A floor robot drives nose first over this base to charge. Datum: centre of the docked robot on the floor, y toward the dock, mm.

- The robot's caster wheel, 16 wide and 24 in diameter, stops at (0,129); guide it to within 4 of the middle from 20 off. Its fork passes at z 7.5.
- Two contact leaves, 8 wide and 0.76 thick, lie against your underside at z 5.06 and x ±42, with screws at y 180. They rise through the base between y 117 and 138.
- The tower stands on z 7: a band 43.6 deep along radius 208, to 9.7° each side and with round ends of radius 21.8 beyond, wall 3, screw posts at (±31,197).
- A circuit board sits at z 11, screws at (26,214.5) and (−18,214.5); the leaves' wires reach it. Its power socket, at (40,208.5), takes a plug from +x; for this the tower's wall is open from z 7 up, between y 203 and 214.
- Rubber feet: 10 in diameter, 5 high.

A misplaced robot may stand on it with 19 N. Yearly: 300,000.

The fork leaves 7.5 mm, so the base is a shallow ABS tray with its top at z 7. The top is about 2 mm thick, the outer walls 3 mm, and ribs underneath carry a robot that climbs on it.

A notch in the front edge guides the caster. It is about 60 mm wide at its mouth and narrows to 24 mm, which leaves 4 mm on each side of the wheel. It ends at y 146, 5 mm beyond the wheel's front.

Slots 8.8 mm wide let the contact leaves through. Bosses on the upper side give their screws length that the thin top lacks. A low lip sits inside the tower's wall and locates it, with a gap where the wall is open for the power plug. Wires run in cuts through the ribs and up through a 5 mm hole.

The four feet stick under the top, and the rim stays 0.5 mm off the floor, so the weight rests on rubber.

The model, in CadQuery:

```python
"""Dock base."""

import math
import cadquery as cq

DRAFT = 1
DEEP_DRAFT = 0.6
CLEAR = 3.3  # for 2.9 thread-forming screws
SMALL_PILOT = 1.7
SMALL_BOSS = 5
DOCK_R = 208
DOCK_DEPTH = 42
DOCK_ANGLE = 9.7
PAD_X = 42
PAD_Y = 126
TONGUE_X = 52
TONGUE_Y = 100
DOCK_BASE_H = 7
DOCK_WALL = 3
FUNNEL = [(31, TONGUE_Y - 1), (12, 122), (12, 146)]  # its right side: it leads the caster to within 4 of the middle
DOCK_POSTS, DOCK_BOARD_SCREWS, DOCK_BOARD_Z = [(31, 197), (-31, 197)], [(26, 214.5), (-18, 214.5)], 11
DOCK_CONTACT_Y, DOCK_CONTACT_Z, DOCK_LEAF_T, DOCK_LEAF_W = 180, 4.3, 0.76, 8
DOCK_CLEAR = 0.5
DOCK_JACK = (40, 208.5)


def polar(r, bearing):
    return r * math.sin(math.radians(bearing)), r * math.cos(math.radians(bearing))


def pair(x, y):
    return [(x, y), (-x, y)]


def level(z):
    return cq.Workplane("XY", origin=(0, 0, z))


def block(x0, x1, y0, y1, z0, z1, draft=0):
    """A block from z0 to z1; it narrows on the way by the draft."""
    return level(z0).center((x0 + x1) / 2, (y0 + y1) / 2).rect(x1 - x0, y1 - y0).extrude(z1 - z0, taper=draft)


def holes(d, places, z0, z1):
    return level(z0).pushPoints(places).circle(d / 2).extrude(z1 - z0)


def dock_outline(z, less=0, flat=False):
    """The curved slot of the dock; if flat, its near side is straight."""
    half = DOCK_DEPTH / 2 - less
    x, y = polar(DOCK_R, DOCK_ANGLE)
    dy, dx = polar(half, DOCK_ANGLE)
    far = polar(DOCK_R + half, DOCK_ANGLE)
    near = (x, y - half) if flat else polar(DOCK_R - half, DOCK_ANGLE)
    wire = (
        level(z)
        .moveTo(-far[0], far[1])
        .threePointArc((0, DOCK_R + half), far)
        .threePointArc((x + dx, y - dy), near)
    )
    if flat:
        wire = wire.lineTo(-near[0], near[1])
    else:
        wire = wire.threePointArc((0, DOCK_R - half), (-near[0], near[1]))
    return wire.threePointArc((-x - dx, y - dy), (-far[0], far[1])).close()


def plan(inset, z0, z1):
    """The dock's plan, drawn in by the inset, from z0 up to z1 with draft."""
    h = z1 - z0
    tongue = (
        level(z0)
        .center(0, (TONGUE_Y + 205) / 2)
        .sketch()
        .rect(2 * (TONGUE_X - inset), 205 - TONGUE_Y - 2 * inset)
        .vertices()
        .fillet(9 - inset)
        .finalize()
        .extrude(h, taper=DRAFT)
    )
    body = tongue.union(dock_outline(z0, inset - 2, flat=True).extrude(h, taper=DRAFT))

    # the funnel is a wedge and a straight channel, both widest at the top
    grow = inset + h * math.tan(math.radians(DRAFT))
    (x0, y0), (x1, y1), (x2, y2) = FUNNEL
    tip = y0 + x0 * (y1 - y0) / (x0 - x1)
    wedge = (
        level(z1)
        .polyline([(-x0, y0), (x0, y0), (0, tip)])
        .close()
        .offset2D(grow, "intersection")
        .extrude(-h, taper=DRAFT)
    )
    channel = block(-x2 - grow, x2 + grow, y0 - grow, y2 + grow, z1, z0, DRAFT)
    return body.cut(channel).cut(wedge)


under, leaf_top = DOCK_BASE_H - 2, DOCK_CONTACT_Z + DOCK_LEAF_T
ceiling = under + 0.06

base = plan(0, DOCK_CLEAR, DOCK_BASE_H).cut(plan(DOCK_WALL, DOCK_CLEAR, ceiling))

# ribs
for x0, x1, y0, y1 in [
    (-TONGUE_X + 1, TONGUE_X - 1, 188, 190),
    (29, 31, 106, 189),
    (-31, -29, 106, 189),
    (14, 16, 147, 189),
    (-16, -14, 147, 189),
    (-30, 30, 157, 159),
    (-30, 30, 171, 173),
]:
    base = base.union(block(x0, x1, y0, y1, ceiling, DOCK_CLEAR, DRAFT))

# contacts
base = base.cut(
    level(0).pushPoints(pair(PAD_X, PAD_Y + 1.5)).rect(DOCK_LEAF_W + 0.8, 23).extrude(DOCK_BASE_H)
)
for x, y in pair(PAD_X, DOCK_CONTACT_Y):
    base = base.union(
        level(DOCK_BASE_H).center(x, y).circle((SMALL_BOSS + 1) / 2).extrude(11.6 - DOCK_BASE_H, taper=DRAFT)
    )
base = base.cut(holes(SMALL_PILOT, pair(PAD_X, DOCK_CONTACT_Y), leaf_top, 11.6))

# rim, open at the jack
rim = (
    dock_outline(DOCK_BASE_H, DOCK_WALL - 0.6)
    .extrude(2)
    .cut(dock_outline(DOCK_BASE_H, DOCK_WALL + 1).extrude(2))
    .cut(block(DOCK_JACK[0] + 5, 70, 195, 219, DOCK_BASE_H, DOCK_BASE_H + 2))
)
base = base.union(rim)

base = base.cut(holes(CLEAR, DOCK_POSTS, 0, DOCK_BASE_H))

# screw bosses, with their pilot holes from the free end
for x, y in DOCK_BOARD_SCREWS:
    top = level(DOCK_BOARD_Z).center(x, y)
    base = base.union(top.circle(SMALL_BOSS / 2).extrude(DOCK_BASE_H - DOCK_BOARD_Z, taper=-DRAFT))
    top = level(DOCK_BOARD_Z).center(x, y)
    base = base.cut(top.circle(SMALL_PILOT / 2).extrude(-5.2, taper=DEEP_DRAFT))

base = base.cut(holes(5, [(0, 196)], 0, DOCK_BASE_H))
base = base.cut(block(-33, 33, 183, 187.5, 0, 3).union(block(-8, 8, 187, 191, 0, 3)))  # way for the wires

result = base
```
